Two halves close round a servo and carry a distance sensor on a turning head; you have the right half. Measure forward from the servo's shaft, up from the underside of its flanges, and outward from the head's middle plane, in mm.

The servo hangs shaft down. Its body is 22.5 x 12, centred 5 forward; its flanges are 32.3 long and 2.5 thick. A fixed ring below reaches up to -5.4. Two 2 mm tapping screws arrive from the left half at -9.5 and 19.5 forward, 4.7 up, and reach 7 outward.

The sensor board, 45 x 20, leans back 10 degrees with its rear top edge at 22.2 forward, 18.7 up. A 1.2 wire tie holds each end of it to the half on that side.

A tilt servo may be added later. Provide for its horn at 26.6 forward, 24.1 up: hub up to 6.8, one arm up to 4.4 wide pointing back and reaching up to 14.7 from the hub's centre, screws at 7.4 and 11 from the hub.

Torque 0.18 N m; 10,000 a year.

Clamping the servo firmly comes first. The pocket's floor lies 6 mm out, at the servo's side face, and the half stops 0.2 mm short of the middle plane. The screws therefore pull on the servo before the halves can meet. A slot takes the flanges and fixes the height. The screws bite in 1.6 mm pilots, nearly 8 mm deep, just above the flanges.

From this box, 10 mm wide, a shelf steps out to an upright plate 2.4 mm thick whose outer face is 17 mm from the middle. That spreads the support behind the 45 mm sensor board, which leans on the plate's front edge. Two gussets stiffen the step. A window in the plate lets the wire tie through.

The ear at the top has a hole for the tilt horn's hub, a rimmed recess for its arm and two small screw holes. The hole is 7 mm at the rim and narrows with its draft to 6.87 mm; from 6.8 mm it would narrow to 6.67 and stop the largest hub. The recess is 4.6 mm wide, as one of 4.4 would leave the widest arm no play.

All this is one ABS moulding without slides: the parting steps along the shelf, and most walls have 1° draft. At its full width of 6.4 mm, the recess's rim would catch in the mould: its rear end would overhang the plate's top edge and bevel by about 0.2 mm. It is therefore trimmed back 0.3 mm there, which leaves 0.6 mm of wall round the arm's tip.

The model, in CadQuery:

```python
"""Right head side. Has the ear for a tilt servo's horn, and the pilots for the two screws.
y = 0 is the half's underside, 1.9 below the underside of the servo's flanges."""

from math import cos, radians, sin, tan
import cadquery as cq

SIDES = (1, -1)  # front, rear
DRAFT = 1
PILOT = 1.6
GRID = 2.54
PLAY = 0.2
SERVO_SIZE, SERVO_AHEAD = (22.5, 12, 22.5), 5  # SG90
SERVO_FLANGE = 32.3
SERVO_FLANGE_T = 2.5
SIDE_FLOOR = 1.9  # under the servo's flanges
SIDE_GAP = 0.4  # between the halves, so that the screws clamp them on the servo
SIDE_REAR, SIDE_FRONT, SIDE_BOX_W, SIDE_BOX_H, SIDE_WALL = -12.5, 22.5, 10, 9.2, 2
SIDE_OUT, SIDE_PLATE, SHELF_UNDER, SHELF_CHAMFER, SHELF_SLOPE = 17, 2.4, 7.5, 4, 3
EAR, EAR_R, KNEE = (26.6, 26), 4.8, (11.5, 29)
WINDOW = [(2.5, 13), (16.5, 13), (16.5, 22.3), (11.5, 22.3), (2.5, 15)]
GUSSET_PITCH, GUSSET_W, SIDE_BEVEL = 14.6, 1.4, 0.7
SIDE_SCREW_PITCH = 29
SIDE_SCREW_UP = 6.6
TILT_HUB_D, TILT_ARM_LENGTH, TILT_ARM_W, TILT_RIM, TILT_HOLES = 6.8, 12.5, 4.4, 1.2, (7.4, 11)


def row(ways, pitch=GRID, y=0):
    return [((k - (ways - 1) / 2) * pitch, y) for k in range(ways)]


SIDE_SCREWS = [(SERVO_AHEAD + s * SIDE_SCREW_PITCH / 2, SIDE_SCREW_UP) for s in SIDES]


def above_shelf():
    """The room inside a head side, above the servo's box."""
    inner, fold = SIDE_OUT - SIDE_PLATE, SIDE_OUT - SHELF_CHAMFER - 0.7
    shelf = SIDE_BOX_H + fold * tan(radians(SHELF_SLOPE))
    return (
        cq.Workplane("ZY")
        .polyline([(0, SIDE_BOX_H), (fold, shelf), (inner, shelf + inner - fold), (inner, 60), (0, 60)])
        .close()
        .extrude(60, both=True)
    )


def servo_room():
    """Notch for the servo's body, slot for its flanges, and the coring behind them"""
    length, width, _ = SERVO_SIZE
    lean = width / 2 * tan(radians(DRAFT))
    body = length + 2 * lean + PLAY
    flange = SERVO_FLANGE + 2 * lean + PLAY
    bottom = SIDE_FLOOR - lean - PLAY / 2
    flange_top = bottom + SERVO_FLANGE_T + 2 * lean + PLAY
    top = bottom + SHELF_UNDER - SIDE_FLOOR
    notch = (
        cq.Workplane("XY", origin=(SERVO_AHEAD, 0, 0))
        .rect(body, 2 * SIDE_BOX_H + 4)
        .extrude(width / 2, taper=DRAFT)
    )
    slot = (
        cq.Workplane("XY", origin=(SERVO_AHEAD, 0, 0))
        .polyline([
            (-flange / 2, bottom), (flange / 2, bottom), (flange / 2, flange_top), (body / 2, flange_top),
            (body / 2, top), (-body / 2, top), (-body / 2, flange_top), (-flange / 2, flange_top),
        ])
        .close()
        .extrude(SIDE_BOX_W - SIDE_WALL, taper=DRAFT)
    )
    return notch.union(slot)


def on_ear(angle):
    return EAR[0] + EAR_R * cos(radians(angle)), EAR[1] + EAR_R * sin(radians(angle))


def head_side():
    """What both halves share. x forward, y up, z outward from the head's middle plane."""
    wire = (
        cq.Workplane("XY")
        .moveTo(*on_ear(-90))
        .threePointArc(on_ear(3), on_ear(96))
        .lineTo(*KNEE)
        .lineTo(SIDE_REAR, SIDE_BOX_H + 1)
        .lineTo(SIDE_REAR, 0)
        .lineTo(SIDE_FRONT, 0)
        .lineTo(SIDE_FRONT, EAR[1] - EAR_R)
        .close()
        .val()
    )
    outline = (
        cq.Sketch()
        .face(wire)
        .vertices("<Y").fillet(2.5).reset()
        .vertices(cq.selectors.NearestToPointSelector((*KNEE, 0))).fillet(4).reset()
        .vertices(cq.selectors.NearestToPointSelector((SIDE_FRONT, EAR[1] - EAR_R, 0))).fillet(0.6).reset()
    )
    side = cq.Workplane("XY").placeSketch(outline).extrude(SIDE_OUT, taper=DRAFT)

    # the bevel down the plate's sloping edge
    middle = ((SIDE_REAR + KNEE[0]) / 2, (SIDE_BOX_H + KNEE[1]) / 2, SIDE_OUT)
    slope = side.faces(">Z").edges(cq.selectors.NearestToPointSelector(middle)).val()
    bevel = (
        cq.Workplane(cq.Plane(slope.positionAt(0.5), cq.Vector(0, 0, 1), slope.tangentAt(0.5)))
        .polygon(4, 2 * SIDE_BEVEL)
        .extrude(slope.Length(), both=True)
    )
    side = side.cut(bevel).cut(above_shelf())

    # the step in under the shelf, and its two gussets
    step = SIDE_OUT - SHELF_CHAMFER
    side = side.cut(
        cq.Workplane("ZY")
        .polyline([(SIDE_BOX_W, -1), (SIDE_OUT, -1), (SIDE_OUT, SHELF_UNDER + SHELF_CHAMFER), (step, SHELF_UNDER), (SIDE_BOX_W, SHELF_UNDER)])
        .close()
        .extrude(60, both=True)
    )
    for x, _ in row(2, GUSSET_PITCH):
        side = side.union(
            cq.Workplane("ZY", origin=(SERVO_AHEAD + x, 0, 0))
            .polyline([(SIDE_BOX_W, SHELF_UNDER - 3), (step, SHELF_UNDER), (SIDE_BOX_W, SHELF_UNDER)])
            .close()
            .extrude(GUSSET_W / 2, both=True)
        )

    window = cq.Sketch().polygon(WINDOW + WINDOW[:1]).vertices().fillet(1).reset()
    side = side.cut(
        cq.Workplane("XY", origin=(0, 0, SIDE_OUT - SIDE_PLATE))
        .placeSketch(window)
        .extrude(2 * SIDE_PLATE, taper=-5)
    )
    side = side.cut(servo_room())
    return side.cut(cq.Workplane("XY").box(200, 200, SIDE_GAP))


arm = (EAR[0] - TILT_ARM_LENGTH / 2, EAR[1])
top = SIDE_OUT + TILT_RIM

# the rim is rooted in the plate
rim = (
    cq.Workplane("XY", origin=(0, 0, SIDE_OUT - SIDE_PLATE / 2))
    .pushPoints([EAR])
    .circle(EAR_R - 0.4)
    .extrude(SIDE_PLATE / 2 + TILT_RIM)
)
for x, length, width in (
    (arm[0], TILT_ARM_LENGTH, TILT_ARM_W + 1.4),  # narrower at the rear end, to stay inside the plate's top edge and bevel
    (arm[0] + 1, TILT_ARM_LENGTH - 2, TILT_ARM_W + 2),
):
    rim = rim.union(
        cq.Workplane("XY", origin=(x, arm[1], SIDE_OUT - SIDE_PLATE / 2))
        .slot2D(length + width, width)
        .extrude(SIDE_PLATE / 2 + TILT_RIM)
    )
side = head_side().union(rim)

side = side.cut(
    cq.Workplane("XY", origin=(*arm, top))
    .slot2D(TILT_ARM_LENGTH + TILT_ARM_W + PLAY, TILT_ARM_W + PLAY)
    .extrude(-TILT_RIM - 0.3)
)

depth = TILT_RIM + SIDE_PLATE
holes = [(0, (TILT_HUB_D + PLAY) / 2)]  # the draft takes 0.13 of it
holes += [(x, 0.7) for x in TILT_HOLES]
for x, radius in holes:
    hole = cq.Solid.makeCone(
        radius, radius - depth * tan(radians(DRAFT)), depth, cq.Vector(EAR[0] - x, EAR[1], top), cq.Vector(0, 0, -1)
    )
    side = side.cut(cq.Workplane(obj=hole))

side = side.cut(cq.Workplane("XY").pushPoints(SIDE_SCREWS).circle(PILOT / 2).extrude(SIDE_BOX_W - SIDE_WALL))

result = side
```
